Behind the bridge beam of a benchtop robot, motor and leads need a cover that also carries a drag chain on its top. Take u from mid-length, v up from the beam's middle, and depth rearward from its back. The beam is 100 mm high. Columns stand 650 apart at its ends and reach 67 deep; their caps are level at v = 52, and the chain has to slide across the right-hand one. The motor, 57 square, is at u = 290 and 56 deep. Six threaded spacers end 65 deep at u = -285, -30 and 230, v = ±38. The chain's fixed end has M3 holes at u = -216, 25 and 41 deep. Its leads come up beside it at u = -250. Once fitted, the inside can't be reached. One per robot, 300 a year.

Two folds make this cover: a channel of 1.5 mm DC01, 649 mm long, laser-cut, bent and powder-coated. It leaves 0.5 mm at each column and 0.3 mm to the beam, so it drops in without fitting.

The back lies on the spacers, 65 mm deep inside, which leaves 9 mm behind the motor. Outside it is 66.5 mm deep and stays just within the columns. The lower leg is flush with the beam's underside. The upper leg is at v = 52, level with the column caps, so the chain meets no step when it runs out over the right-hand one.

Six M4 screws hold it from behind. The chain's end screws into two M3 clinch nuts, because nobody can hold a loose nut inside. The leads leave through a 20 mm hole with a rubber grommet, 28 mm deep.

CAD program (CadQuery, mm):

```python
"""Beam duct. Closes the back of the beam over the X motor, and carries the chain. x is u, y is v, and depth runs toward -z from the beam's back."""

import cadquery as cq

CLEAR = {3: 3.4, 4: 4.5, 5: 5.5, 8: 9.0}
CLINCH_HOLE = {3: 4.2, 4: 5.4}
SHEET = 1.5
BEND_R = 1.5
COVER_T = 2
BASE_W = 650
FOOT_H = 15
COLUMN_H = 470
COLUMN_TOP = FOOT_H + COLUMN_H
BEAM_Z, BEAM_BACK = 435, 423
DUCT_PILLAR, DUCT_PILLAR_U, PILLAR_V = 65, (-285, -30, 230), 38
DUCT_TOP = COLUMN_TOP + COVER_T
DUCT_EXIT_X, DUCT_EXIT_Y, GROMMET_HOLE = -250, 451, 20
PROFILE_W = 100
CHAIN_Y = 456
CHAIN_START_X = -192
CHAIN_SCREW_OUT, CHAIN_SCREW_Y = 24, 8


def trough(y0, y1, z0, z1, r):
    """A block along the duct, with its two long edges at the bottom rounded."""
    return (
        cq.Workplane("XY", origin=(0, y0, z0))
        .box(BASE_W - 1, y1 - y0, z1 - z0, centered=(True, False, False))
        .edges("|X and <Z")
        .fillet(r)
    )


def pillar_places(rows):
    return [(u, k * PILLAR_V) for u in rows for k in (-1, 1)]


def chain_screws(x):
    return [(x - CHAIN_SCREW_OUT, CHAIN_Y + k * CHAIN_SCREW_Y) for k in (-1, 1)]


back, low, top = -DUCT_PILLAR - SHEET, -PROFILE_W / 2, DUCT_TOP - BEAM_Z
duct = trough(low, top, back, -0.3, BEND_R + SHEET).cut(
    trough(low + SHEET, top - SHEET, back + SHEET, -0.3, BEND_R)
)
duct = duct.cut(
    cq.Workplane("XY", origin=(0, 0, back))
    .pushPoints(pillar_places(DUCT_PILLAR_U))
    .circle(CLEAR[4] / 2)
    .extrude(SHEET)
)
for d, points in ((CLINCH_HOLE[3], chain_screws(CHAIN_START_X)), (GROMMET_HOLE, [(DUCT_EXIT_X, DUCT_EXIT_Y)])):
    duct = duct.cut(
        cq.Workplane("XZ", origin=(0, top, 0))
        .pushPoints([(x, BEAM_BACK - y) for x, y in points])
        .circle(d / 2)
        .extrude(SHEET)
    )

result = duct
```
